The lowest link of a robot finger is turned by a bevel gear inside the knuckle. This part carries the torque out to the link and must make it measurable.

Distances out from the finger's middle plane, on the joint's axis:
- bevel gear with a hexagon bore, 4 mm across flats, from 2.9 to 5.5
- ball bearing, 5 mm bore, from 5.5 to 7.5
- steel pin of 2.45 mm diameter that comes from the middle, ends at 8.2, turns slowly in this part and takes side force from it
- sensor ring, 12.1 mm outside, turning with this part and facing the knuckle

At the link:
- seat 7.8 out, two countersunk M1.6 at 11.2 from the axis and 6.2 either side, stop at 13

Loads: 1.21 N m and 290 N sideways at the gear, both at peak. A ring-shaped strain gauge, 6.2 to 9.6 mm across, and its flat tail need a place. Make 250 a year.

To be measured, the torque must all cross one thin place. I cut a ring-shaped room into the inner face, 10 mm across, which leaves a web 0.8 mm thick between the central stub and the arm. The gauge is bonded there. At the stub's edge the web sees 1,210 / (2π x 2.85² x 0.8) = 30 MPa of shear. A channel leads the gauge's tail toward the foot.

The stub steps down from a 5.7 mm collar to the bearing's journal and then to a hexagon 2.5 mm long. A 2.5 mm bore up its middle takes the steel pin, so the side force is shared and doesn't bend the stub alone. Round this bore the hexagon sees about 120 MPa at peak.

The part is milled from 7075, with journal, hexagon, bore and foot in one set-up. A steel pin would gall in bare aluminium, so it is hard anodised, and journal and hexagon are cut 0.025 mm smaller for the coat. The foot's end meets the link's stop and sets the angle.

The model, in CadQuery:

```python
"""Base drive cheek. Z = 0 is its inner face, 7.8 out from the finger's middle plane; Z points outward, and the foot lies toward -X."""

import math

import cadquery as cq

LINK_PITCH = 33
LINK_HALF = 10
NOSE_HALF = 7.5
CASE_HALF = 5.4
CHEEK_INSIDE = 7.8
BULGE_END = 20
SEAM = 0.15
LEAD_IN, END_CHAMFER = 0.3, 0.2
CUTTER_R = 0.8  # smallest inside corner
CHEEK_R = 6.7
CHEEK_T = LINK_HALF - CHEEK_INSIDE
CHEEK_DISC = 0.4
FOOT = (9.2, LINK_PITCH - BULGE_END, 8.7)  # from, to and half height; its end stops on a shoulder, which clocks the cheek
FOOT_SCREW = (11.2, 6.2)
FOOT_R = 1.1
CHEEK_CHANNEL = (10.8, 1.3, 1.6)  # end, half width and depth of a flex circuit's way
WEB_R, BASE_WEB = 5, 0.8  # the drive cheeks' measuring webs, which all of a joint's torque shears
COLLAR_D = 5.7  # bears on a bearing's inner ring
HEX = 4
HEX_L = 2.4
FIT = 0.03  # play of a keyed or piloted fit
BEARING_BORE = 5
BEARING_W = 2
REAMER_ROOM = 0.6  # a blind hole is drilled so much deeper than it is reamed
TRUNNION_D = 2.5
TRUNNION_END = 8.2
HARD_COAT = 0.025  # hard anodising makes the base cheeks' stubs so much thicker, and their bores narrower
POT = (10.1, 12.1, 0.5)  # each ring of a potentiometer
POT_RECESS = 0.2
THREADS = {1.6: (0.35, 1.8, 3, 1.6)}
SUNK_HEAD = 3

start, end, half = FOOT
x, wide, deep = CHEEK_CHANNEL
gauge_floor = CHEEK_T + CHEEK_DISC - BASE_WEB
mouth = CASE_HALF - HEX_L  # the stub's end, measured from the finger's middle plane

# A cheek on its inner face
cheek = (
    cq.Workplane("XY")
    .moveTo(0, -CHEEK_R)
    .threePointArc((CHEEK_R, 0), (0, CHEEK_R))
    .lineTo(-start, CHEEK_R)
    .lineTo(-start, half)
    .lineTo(-end, half)
    .lineTo(-end, -half)
    .lineTo(-start, -half)
    .lineTo(-start, -CHEEK_R)
    .close()
    .extrude(CHEEK_T)
)
inner_corners = cq.selectors.BoxSelector(
    (-start - 0.1, -CHEEK_R - 0.1, 0.1), (-start + 0.1, CHEEK_R + 0.1, CHEEK_T - 0.1)
)
cheek = (
    cheek.edges(inner_corners)
    .fillet(CUTTER_R)
    .edges("|Z and (>Y or <Y)")
    .fillet(FOOT_R)
    .faces(">Z")
    .workplane(origin=(0, 0, CHEEK_T))
    .pushPoints([(-FOOT_SCREW[0], side * FOOT_SCREW[1]) for side in (-1, 1)])
    .cskHole(THREADS[1.6][1], SUNK_HEAD, 90)
)
cheek = cheek.union(
    cq.Workplane("XY").workplane(offset=CHEEK_T).circle(CHEEK_R - SEAM).extrude(CHEEK_DISC)
)

# Ring-shaped room round the stub, and the channel from it
room = cq.Workplane("XY").circle(WEB_R).extrude(gauge_floor)
channel = (
    cq.Workplane("XY")
    .center(-x / 2, 0)
    .rect(x, 2 * wide)
    .extrude(deep)
    .edges("|Z")
    .fillet(CUTTER_R)
)
pot_recess = cq.Workplane("XY").circle((POT[1] + FIT) / 2).extrude(POT_RECESS)
cheek = cheek.cut(room).cut(channel).cut(pot_recess)

# The stub that runs in the knuckle's ball bearing, with the hexagon at its end
stub = (
    cq.Workplane("XY")
    .workplane(offset=gauge_floor)
    .circle(COLLAR_D / 2)
    .extrude(NOSE_HALF - CHEEK_INSIDE - gauge_floor)
    .faces("<Z")
    .workplane()
    .circle((BEARING_BORE - FIT - HARD_COAT) / 2)
    .extrude(BEARING_W)
    .faces("<Z")
    .workplane()
    .polygon(6, (HEX - FIT - HARD_COAT) / math.cos(math.pi / 6))
    .extrude(NOSE_HALF - BEARING_W - mouth)
    .faces("<Z")
    .edges()
    .chamfer(LEAD_IN)
)

# The steel pin runs greased in this blind bore
bore_depth = TRUNNION_END + END_CHAMFER - mouth
bore_start = cq.Workplane("XY", origin=(0, 0, mouth - CHEEK_INSIDE))
reamed = bore_start.circle(TRUNNION_D / 2).extrude(bore_depth)
drilled = bore_start.circle(round(TRUNNION_D - 0.15, 1) / 2).extrude(bore_depth + REAMER_ROOM)
stub = stub.cut(reamed).cut(drilled)

result = cheek.union(stub)
```
